Each battery cage on the drone needs an upright at either end of its outer side, to hold it to the rail beneath. Take the rail's top face as datum. The rail is square aluminium tube, 25.4 mm wide, part of a welded frame that is coated afterwards. The cage's end is a vertical sheet, 2.28 mm thick, with 5.5 mm holes for M5 at 44.3 and 106.3 mm above the datum, one over the other. The upright should back the sheet right up to its top edge, 273.3 mm above the datum.

A pack weighs 14 kg, and we reckon with 2.5 g, so one upright takes half of that: 172 N, fore and aft or sideways, at the upper hole. Rain and wash water must not stay inside anything. Yearly need: 240.

The rail frame is welded aluminium, so I stay with a tube that can be welded to it: 6061, 15.875 mm square with a 1.6 mm wall. It is narrower than the rail, which leaves a ledge for the weld at its foot.

At the foot, 172 N × 106 mm = 18 N m over a section modulus of 396 mm³ makes 46 MPa. That is modest even for metal softened by the weld.

The tube is sawn square to 273.3 mm, the full height of the cage's end. Three 5.5 mm holes go straight through. Two match the cage, so M5 bolts pass from side to side. The third, 8 mm above the foot, drains the tube down to the last 5 mm; there the stress is about 60 MPa. One drill size does all three. The sawn ends are deburred by hand, and the coating goes on after welding.

The rail closes the foot, so with the drain alone the last 5 mm of water, about 0.8 ml, would stay inside. I therefore have the foot filled 5.25 mm deep, up to the drain's lower edge: after coating, with the frame upright, two-part pourable sealant goes in at the top until it runs out of the drain. The frame stays upright until the sealant has set; water then runs out over it.

CAD program (build123d, mm):

```python
"""Stay: the upright, lying along X with its middle at the origin and its foot at -X. RAIL_Z, CAGE_Z and STAY_BOLTS are heights above the ground; the rail's top face is at RAIL_TOP."""

from build123d import *

CLEAR = {3: 3.4, 4: 4.5, 5: 5.5, 6: 6.6, 8: 9}
RAIL = 25.4
RAIL_WALL = 1.6
RAIL_Z = 471
RAIL_TOP = RAIL_Z + RAIL / 2
CAGE_Z = (516, 757)
STAY = 15.875
STAY_BOLTS = (528, 590)


def facing(point, way):
    """The place of a screw, nut or hole whose +Z points that way."""
    return Location(Plane(origin=point, z_dir=way))


def square_tube(size, length):
    with BuildSketch(Plane.YZ.offset(-length / 2)) as section:
        Rectangle(size, size)
        Rectangle(size - 2 * RAIL_WALL, size - 2 * RAIL_WALL, mode=Mode.SUBTRACT)
    return section.sketch


STAY_L = CAGE_Z[1] - RAIL_TOP
STAY_HOLES = [z - RAIL_TOP - STAY_L / 2 for z in (RAIL_TOP + 8, *STAY_BOLTS)]       # the lowest is a drain; after coating, the foot is filled with sealant up to its lower edge

with BuildPart() as stay:
    extrude(square_tube(STAY, STAY_L), STAY_L)
    with Locations([facing((x, 0, 0), (0, 1, 0)) for x in STAY_HOLES]):
        Hole(CLEAR[5] / 2)

result = stay.part
```
